- Closes the rear end of a hollow base rail; one on the left and one on the right of each machine, so 800 a year.
- Datum: x inward from the rail's outer side, z up from the bench.
- Rail outline to match: top z = 128 with a 6 mm edge radius, upright to z = 102, then under on a 70 mm radius to a plinth at x = 32, which goes down to z = 12. The rail's upper ledge ends at x = 48.
- The floor plate lies beside it from x = 36.5, with its top at z = 32.
- Screw ports in the rail: (43, 118.5) and (39, 40). Tapping screws 4.2 × 25 first pass a 1.5 mm rear panel and need 10 mm of port.
- The rail can be sawn shorter to make up to 12 mm of room.
- Visible, knocked and wiped with ethanol.

A flat shape in 800 pieces a year doesn't repay a mould, so I cut it from aluminium plate. At 9.53 mm it needs no ribs or folded edges and stands up to knocks. The 25 mm screws still reach 14 mm into the ports.

The edge follows the rail's outline from top to plinth. Inward the cap runs to x = 52, which covers the ledge and leaves metal round the upper screw. Below z = 32.3 it stops at x = 35, 1.5 mm clear of the floor plate.

Both holes are plain 4.5 mm ones, drilled straight through. With no countersink and no front or back, the same piece turned over fits the other side, so one part serves both rails. It is tumbled to take off the cut edges and then powder coated.

The part in CadQuery (millimetres):

```python
"""End cap, drawn lying flat: x runs inward as in the brief, y is the brief's z (height above the bench), and z is the thickness, along the rail."""

import math

import cadquery as cq

M4_CLEAR = 4.5
NOSE_R = 70
EDGE_R = 6
WALL = 3
PLINTH, PLINTH_Z, CHASSIS_TOP, BASE_TOP = 32, 12, 32, 128
SEAM = 0.3
CAP_T = 9.53
LEDGE = 48
PORTS = [(43, 118.5), (39, 40)]

# where the bull nose runs into the plinth
nose_y = CHASSIS_TOP + NOSE_R
plinth_top = nose_y - math.sqrt(NOSE_R**2 - (NOSE_R - PLINTH) ** 2)

result = (
    cq.Workplane("XY")
    .moveTo(PLINTH, PLINTH_Z)
    .lineTo(PLINTH + WALL, PLINTH_Z)
    .lineTo(PLINTH + WALL, CHASSIS_TOP + SEAM)  # clears the chassis
    .lineTo(LEDGE + 4, CHASSIS_TOP + SEAM)
    .lineTo(LEDGE + 4, BASE_TOP)
    .lineTo(EDGE_R, BASE_TOP)
    .tangentArcPoint((0, BASE_TOP - EDGE_R), relative=False)
    .lineTo(0, nose_y)
    .tangentArcPoint((PLINTH, plinth_top), relative=False)
    .close()
    .pushPoints(PORTS)
    .circle(M4_CLEAR / 2)
    .extrude(CAP_T)
)
```
